The last gear of a tow tractor's drive sits on the wheel's axle, in an oil bath. Stations run along the axle from the bearing face that the gear stands against.

- Pinion: 17 teeth, module 2, 20 degrees, case hardened, face from 2 to 30 mm, on a shaft 85 mm away. The ratio is 4:1.
- On that shaft, a 42 mm bearing ends at 1 mm, and a 42 mm hub begins at 32 mm.
- Axle: 28.04 mm, ending at 32.5 mm, with two opposite keys 8 mm wide. They stand 3 mm out of it.
- A washer on the axle's end holds the gear on.

The parking brake can put 240 N m on the gear, in either direction. Rental drivers will use it as a service brake. 120 a year.

A ratio of 4:1 makes it 68 teeth, 136 mm on the pitch circle. The brake's 240 N m is then 240 / 0.068 = 3,530 N at the teeth. On a 25 mm face the flanks see about 475 × √(3,530 × 1.25 / (25 × 34)) = 1,080 MPa. Tempered steel would pit, so the gear is 16MnCr5, hobbed and case hardened.

The teeth run from 3 to 28 mm. They lie inside the pinion's face, so small shifts along the shaft cost no contact, and clear the bearing by 2 mm and the hub by 4.

A 42 mm hub runs from 0 to 33 mm. It ends 0.5 mm beyond the axle, so the washer presses on the gear. The bore is ground to 28 mm after hardening, for a press fit of 0.04 mm; two broached keyways, 3.3 mm deep, back it up. Both ends of the bore have a lead-in.

The part in CadQuery (millimetres):

```python
"""Final gear. The bearing face that it stands against, station 0, lies at z = 60; stations run toward +z."""

from math import acos, cos, degrees, pi, radians, sin, tan
import cadquery as cq

KEYS = {14: (5, 3, 2.3), 15: (5, 3, 2.3), 20: (6, 3.5, 2.8), 22: (6, 3.5, 2.8), 28: (8, 4, 3.3)}  # shaft: width, depth in shaft, depth in hub
MODULE = 2
BACKLASH = 0.12
FINAL_TEETH = 68
FINAL_AT = (60, 63, 88, 93)
FINAL_BORE = 28


def polar(r, angle):
    return r * cos(radians(angle)), r * sin(radians(angle))


def gear_outline(teeth, z):
    """Involute spur teeth, 20 degrees, one of them centred on +x."""
    r = MODULE * teeth / 2
    base, root, tip = r * cos(radians(20)), r - 1.25 * MODULE, r + MODULE

    def half(at):
        roll = acos(min(base / at, 1))
        return degrees((pi * MODULE / 2 - BACKLASH) / (2 * r) + tan(radians(20)) - radians(20) - tan(roll) + roll)

    flank = [root + (tip - root) * k / 4 for k in range(5)]
    outline = cq.Workplane("XY", origin=(0, 0, z)).moveTo(*polar(root, -half(root)))
    for k in range(teeth):
        a, b = 360 * k / teeth, 360 * (k + 1) / teeth
        outline = (
            outline
            .spline([polar(at, a - half(at)) for at in flank[1:]], includeCurrent=True)
            .threePointArc(polar(tip, a), polar(tip, a + half(tip)))
            .spline([polar(at, a + half(at)) for at in flank[-2::-1]], includeCurrent=True)
            .threePointArc(polar(root, (a + b) / 2), polar(root, b - half(root)))
        )
    return outline.close()


GEAR_HUB = 42
EDGE = 0.5

start, z0, z1, end = FINAL_AT
key_width, _, key_depth = KEYS[FINAL_BORE]

hub = cq.Workplane("XY", origin=(0, 0, start)).circle(GEAR_HUB / 2).extrude(end - start)

# Both keyways, on opposite sides of the bore
keyways = cq.Workplane("XY").box(FINAL_BORE + 2 * key_depth, key_width, 1000)

result = (
    gear_outline(FINAL_TEETH, z0)
    .extrude(z1 - z0)
    .union(hub)
    .faces(">Z")
    .workplane(origin=(0, 0, end))
    .hole(FINAL_BORE)
    .faces("<Z or >Z")
    .edges()
    .chamfer(EDGE)
    .cut(keyways)
)
```
